- The magnetic core of a 0.75 kW, six-pole, three-phase motor on 60 Hz. It is also the middle of the beam that carries a conveyor drum.
- Datum: the motor's axis and the core's mid-plane.
- Rotor: 75.5 mm across, 140 mm long, with 0.25 mm of air round it.
- Each end: an iron housing with a 125 mm register, 5 mm deep.
- Four M5 rods on a 126 mm circle, at 45 degrees and every 90, clamp the housings against the core.
- Winding: about 970 mm² of copper in all passes through the core, as 0.71 mm wire. It may fill half the room at most, to leave space for insulation.
- Torque 6.3 N m; bending up to 153 N m.
- Surrounded by hot gear oil.
- 600 needed each year.

An alternating field would heat a solid core, so it is a stack of 0.5 mm M400-50A sheets, stamped and interlocked, 140 mm long. The bore is 76 mm and the outside 124.94 mm, to enter the registers.

I use 36 slots: two per pole and phase. The teeth have parallel sides 3.4 mm apart, so the flux density stays even along them. Each slot has about 67 mm², and the copper fills some 40% of it. The mouths are 2.2 mm wide, enough for the wire.

Behind the slots 8.2 mm of yoke remain. Half a pole's flux needs about as much width as 6.5 mm of tooth, so the yoke is less loaded than the teeth. The rods' circle is just outside the core, so they lie in half-round grooves. These are behind teeth, between two slots, and leave 7.0 mm of steel to the nearest slot, a short tight spot. The rods in their grooves also keep the core from turning.

CAD program (FreeCAD, mm):

```python
"""Stator core."""

from math import copysign, cos, radians, sin, tan
import FreeCAD as App
import Part
from FreeCAD import Vector

SPIGOT_PLAY = 0.06
M5_CLEAR = 5.5
STATOR_D = 125
STATOR_BORE = 76
CORE_L = 140
SLOTS, TOOTH_W, SLOT_MOUTH, SLOT_IN, SLOT_OUT = 36, 3.4, 2.2, 39.4, 51.5
RODS = 4
ROD_CIRCLE = 126


def polar(r, angle):
    return r * cos(radians(angle)), r * sin(radians(angle))


def circle_of(d, count, start=0):
    return [polar(d / 2, start + 360 * k / count) for k in range(count)]


ROD_HOLES = circle_of(ROD_CIRCLE, RODS, 45)


def slot_shape(inset=0, start=SLOT_IN, end=SLOT_OUT):
    """A stator slot on +x, between teeth with parallel sides: square at start, and round about end."""
    half = 180 / SLOTS
    side = TOOTH_W / 2 + inset
    r = end * sin(radians(half)) - side
    near, far = start * tan(radians(half)) - side / cos(radians(half)), Vector(end, 0, 0) + Vector(*polar(r, 90 + half), 0)
    low = Vector(far.x, -far.y, 0)
    sides = Part.makePolygon([far, Vector(start, near, 0), Vector(start, -near, 0), low])
    arc = Part.Arc(low, Vector(end + copysign(r, end - start), 0, 0), far).toShape()
    return Part.Face(Part.Wire(sides.Edges + [arc]))


d = STATOR_D - SPIGOT_PLAY
axis = Vector(0, 0, 1)
bottom = Vector(0, 0, -CORE_L / 2)

# The seam of the outside lies in the first rod hole
core = Part.makeCylinder(d / 2, CORE_L, bottom).rotated(Vector(0, 0, 0), axis, 45)
core = core.cut(Part.makeCylinder(STATOR_BORE / 2, CORE_L, bottom))

slot = slot_shape().translated(bottom).extrude(Vector(0, 0, CORE_L))
mouth_l = SLOT_IN - STATOR_BORE / 2 + 2
mouth = Part.makeBox(mouth_l, SLOT_MOUTH, CORE_L, Vector(SLOT_IN - mouth_l / 2, -SLOT_MOUTH / 2, -CORE_L / 2))

cuts = []
for k in range(SLOTS):
    for shape in (slot, mouth):
        cuts.append(shape.rotated(Vector(0, 0, 0), axis, 360 * k / SLOTS))
for x, y in ROD_HOLES:
    cuts.append(Part.makeCylinder(M5_CLEAR / 2, CORE_L, Vector(x, y, -CORE_L / 2)))

result = core.cut(cuts).removeSplitter()
Part.show(result)
```
